The job: take torque from a pressed-on wheel and hand it to the output gear of a model servo. The pinion turns freely on a fixed, hardened 1.5 mm pin, between the gear below, whose top face is z = 0, and a brass bush at z 5.5.

The output gear has 39 teeth, module 0.4, 20°, shift -0.4. It stands 10 mm away with its face from z 0.15 to 3.35. The wheel to be carried is 1.8 mm thick with its underside at z 3.55. It is driven at a radius of 4.65 mm, on the side away from the output gear. Its toothed hole is 4.62 mm across, 3.80 between the key tips, for an 11-tooth form of the same module.

At stall it passes 0.31 N m, with about 205 N sideways on the pin. Speed is up to 590 rpm, in grease. Play on the pin shows directly at the user's horn, so keep it small. 20,000 a year.

Ten millimetres at module 0.4 means 50 teeth, so this pinion has 11. Its +0.4 shift matches the output gear's and avoids undercut.

The teeth run the whole 5.4 mm, so one hobbing pass cuts both gear and spline. For the last 1.9 mm they are turned down to 4.64 mm across. That makes a 0.02 mm press in the wheel and leaves a shoulder to seat it. The stub's end tapers over 0.3 mm to lead it in, and leaves a plain ring to run against the bush. The full teeth are 3.5 mm long and cover the output gear's face.

Flank pressure near 1,600 MPa calls for case-hardened 16MnCr5; the stub is ground afterwards. The bore is 1.52 mm. Its 0.02 mm of play alone allows 0.22° at the output. The pinion shifts by 0.02 mm and also turns about the wheel's driven tooth, so its own teeth move 0.02 x (1 + 2.2 / 4.65), or 0.0295 mm, at the output gear's radius of 7.8 mm. The bore is too small to grind, so it is broached before hardening and must be gauged on the first lot.

CAD program (FreeCAD, mm):

```python
"""Pinion C, drawn upside down: z = 0 is the end that faces the bush, z = 5.4 the end that faces the gear below.

The heights BUSH_Z, PINION_C_Z, OUTPUT_WHEEL_Z, WHEEL_C_Z and GEAR_TOP_Z count upward from 17.15 mm under the brief's z = 0.
"""

import math
import FreeCAD as App
import Part
from FreeCAD import Vector


def polar(radius, angle):
    return Vector(radius * math.cos(math.radians(angle)), radius * math.sin(math.radians(angle)), 0)


class Gear:
    def __init__(self, module, teeth, shift, addendum, backlash):
        self.module = module
        self.teeth = teeth
        self.shift = shift
        self.addendum = addendum
        self.backlash = backlash


PRESSURE_ANGLE = 20
PINION_C = Gear(0.4, 11, 0.4, 0.88, 0.01)


def tip_r(gear):
    return gear.module * (gear.teeth / 2 + gear.shift + gear.addendum)


def root_r(gear):
    return gear.module * (gear.teeth / 2 + gear.shift - 1.25)


def stub_r(gear):
    """Where a pinion carries its wheel, its teeth are cut down to a spline."""
    return round(root_r(gear) + 1.15 * gear.module, 2)


END_PLAY = 0.05
GEAR_GAP = 0.2
EDGE = 0.1
LEAD_IN, LEAD_IN_ANGLE = 0.3, 30  # of pins and small bores
LEAD_IN_R = LEAD_IN * math.tan(math.radians(LEAD_IN_ANGLE))
BUSH_Z = 22.65
PINION_C_Z = 17.2
OUTPUT_WHEEL_Z, OUTPUT_WHEEL_T = 17.3, 3.2
WHEEL_C_Z = OUTPUT_WHEEL_Z + OUTPUT_WHEEL_T + GEAR_GAP
GEAR_TOP_Z = BUSH_Z - END_PLAY
CENTRE_PIN_D = 1.5
CLOSE_PLAY = 0.02
BORE_C_D = CENTRE_PIN_D + CLOSE_PLAY


def turned(profile):
    """A body of revolution about z from its (radius, height) corners."""
    points = [Vector(radius, 0, height) for radius, height in profile]
    face = Part.Face(Part.makePolygon(points + points[:1]))
    return face.revolve(Vector(0, 0, 0), Vector(0, 0, 1), 360)


def flank_point(gear, radius, side):
    """A point of the involute that bounds the first tooth gap; the first tooth points along +x."""
    pressure, pitch_r = math.radians(PRESSURE_ANGLE), gear.module * gear.teeth / 2
    thickness = gear.module * (math.pi / 2 + 2 * gear.shift * math.tan(pressure)) - gear.backlash
    roll = math.acos(min(pitch_r * math.cos(pressure) / radius, 1))
    half_tooth = thickness / (2 * pitch_r) + math.tan(pressure) - pressure - math.tan(roll) + roll
    middle = 180 / gear.teeth
    return polar(radius, middle + side * (middle - math.degrees(half_tooth)))


def tooth_gaps(gear, length):
    base_r = gear.module * gear.teeth / 2 * math.cos(math.radians(PRESSURE_ANGLE))
    start, end = max(base_r, root_r(gear)), tip_r(gear) + 0.03 * gear.module
    flanks = []
    for side in (-1, 1):
        points = [flank_point(gear, start + (end - start) * t, side) for t in (0, 0.45, 1)]
        flank = [Part.Arc(*points).toShape()]
        if start > root_r(gear):
            flank.append(Part.LineSegment(flank_point(gear, root_r(gear), side), points[0]).toShape())
        flanks.append(flank)
    root, tip = [Part.Arc(flank_point(gear, radius, -1), polar(radius, 180 / gear.teeth),
                          flank_point(gear, radius, 1)).toShape() for radius in (root_r(gear), end)]
    outline = Part.Wire([*flanks[0], root, *reversed(flanks[1]), tip])
    gap = Part.Face(outline).extrude(Vector(0, 0, length))
    return [gap.rotated(Vector(0, 0, 0), Vector(0, 0, 1), k * 360 / gear.teeth) for k in range(gear.teeth)]


def pinion_blank(gear, length, stub):
    """The outside of a pinion, from its spline end at z = 0; there the teeth taper away, which leads them in and leaves a plain thrust face."""
    return [(root_r(gear) - 0.02, 0), (stub_r(gear), LEAD_IN), (stub_r(gear), stub), (tip_r(gear), stub),
            (tip_r(gear), length - EDGE), (tip_r(gear) - EDGE, length)]


PINION_C_BLANK = pinion_blank(PINION_C, GEAR_TOP_Z - PINION_C_Z, GEAR_TOP_Z - WHEEL_C_Z)


def small_bore(d, length, both_ends=False):
    """The corners of a bore, from its far end back to its lead-in at z = 0."""
    far = [(d / 2 + LEAD_IN_R, length), (d / 2, length - LEAD_IN)] if both_ends else [(d / 2, length)]
    return [*far, (d / 2, LEAD_IN), (d / 2 + LEAD_IN_R, 0)]


gear = PINION_C
blank = PINION_C_BLANK
bore_d = BORE_C_D
both_ends = True

length = blank[-1][1]
part = turned([*blank, *small_bore(bore_d, length, both_ends)])
# the seam of the turned faces goes into a tooth gap, so that it splits no tooth
part.rotate(Vector(0, 0, 0), Vector(0, 0, 1), 180 / gear.teeth)

result = part.cut(tooth_gaps(gear, length))
Part.show(result)
```
